- Job: hang an armature under a coil and pass its swing to a slide above the coil.
- Datum: pivot axis, z up, y across.
- Armature: 20 mm wide, 3.04 mm thick, underside at z -11.78 when level.
- Pivot: two 2.43 mm stub axles, entering from ears whose inner faces are at y ±11.45 and ending at y ±9.85.
- Coil: 20.1 mm diameter, centred at z 4.7.
- Slide: a 1.5 mm steel cross-pin at z 16.9, ending at y ±12. It moves from x 1 to x 3 as the armature swings 6.8° to level.
- Below, magnet poles leave x ±9.5 free; the floor is at z -14.5.
- Worst load at the cross-pin: 30 N, springs and 75 g shock together.
- Yearly need: 20,000.

Between coil and ears there is only 1.4 mm a side, so the saddle is a thin U: 0.76 mm steel, 21 mm inside. That leaves 0.45 mm to the coil and 0.19 mm to each ear. DC01 bends cleanly in a progressive die and spot-welds to the armature lying on its floor.

The floor is 12 mm long and dips between the poles. The arms keep that width up to the pivot, where they carry both bending and the 2.5 mm bores, reamed in line. Above, they taper to 5 mm.

Each arm ends in an open fork, because the pin travels straight while the arm swings. The slot is 1.65 mm wide for the 1.5 mm pin and 2.6 mm deep. It leans to x 3.075, so the driving flank meets the pin when the armature is level.

With 15 N an arm, a prong bends at 15 x 1.6/0.355 = 68 MPa.

The part in CadQuery (millimetres):

```python
"""Saddle. A U that cradles the armature, straddles the coil and ends in two forks.

z = 0 is the inside of its floor, 11.78 mm under the pivot axis.
"""

import cadquery as cq

WIDTH = 28
CAN_T = 0.61
WALL_Y = WIDTH / 2 - CAN_T
STROKE = 2
FRAME_Z = 2.2
IRON_T = 2.66
RESIDUAL = 0.06
PIVOT_Z = 16.7  # the armature under the pivot balances the slide above it
SADDLE_T, SADDLE_R, SADDLE_Y, SADDLE_L, SADDLE_BORE = 0.76, 0.4, 10.5, 12, 2.5
FORK_W, FORK_SLOT, FORK_OVER, FORK_UNDER, FORK_R = 5, 1.65, 1, 1.6, 0.4
ARMATURE_DROP = PIVOT_Z - (FRAME_Z + IRON_T + RESIDUAL)  # from the pivot to the armature's underside
DRIVE_X = 1
DRIVE_Z = 33.6
DRIVE_D = 1.5
LEVER = DRIVE_Z - PIVOT_Z
FORK_X = DRIVE_X + STROKE + (FORK_SLOT - DRIVE_D) / 2  # the pin lies on the driving flank

top, half = ARMATURE_DROP + LEVER + FORK_OVER, SADDLE_L / 2


def u_block(t, r):
    """Block that fills the U out to t from its inside, with bottom edges of radius r."""
    return (
        cq.Workplane("XY", origin=(0, 0, -t))
        .box(SADDLE_L, 2 * (SADDLE_Y + t), top + t, centered=(True, True, False))
        .edges("|X and <Z")
        .fillet(r)
    )


slot = (
    cq.Workplane("XZ")
    .center(FORK_X, top)
    .slot2D(2 * (FORK_OVER + FORK_UNDER), FORK_SLOT, 90)
    .extrude(WALL_Y, both=True)
)

arm = (
    cq.Workplane("XZ")
    .polyline([
        (-half, -SADDLE_T), (half, -SADDLE_T), (half, ARMATURE_DROP), (FORK_X + FORK_W / 2, top),
        (FORK_X - FORK_W / 2, top), (-half, ARMATURE_DROP),
    ])
    .close()
    .moveTo(0, ARMATURE_DROP)
    .circle(SADDLE_BORE / 2)
    .extrude(WALL_Y, both=True)
    .cut(slot)
    .edges("|Y and >Z")
    .fillet(FORK_R)
)

saddle = u_block(SADDLE_T, SADDLE_R + SADDLE_T).cut(u_block(0, SADDLE_R)).intersect(arm)

result = saddle
```
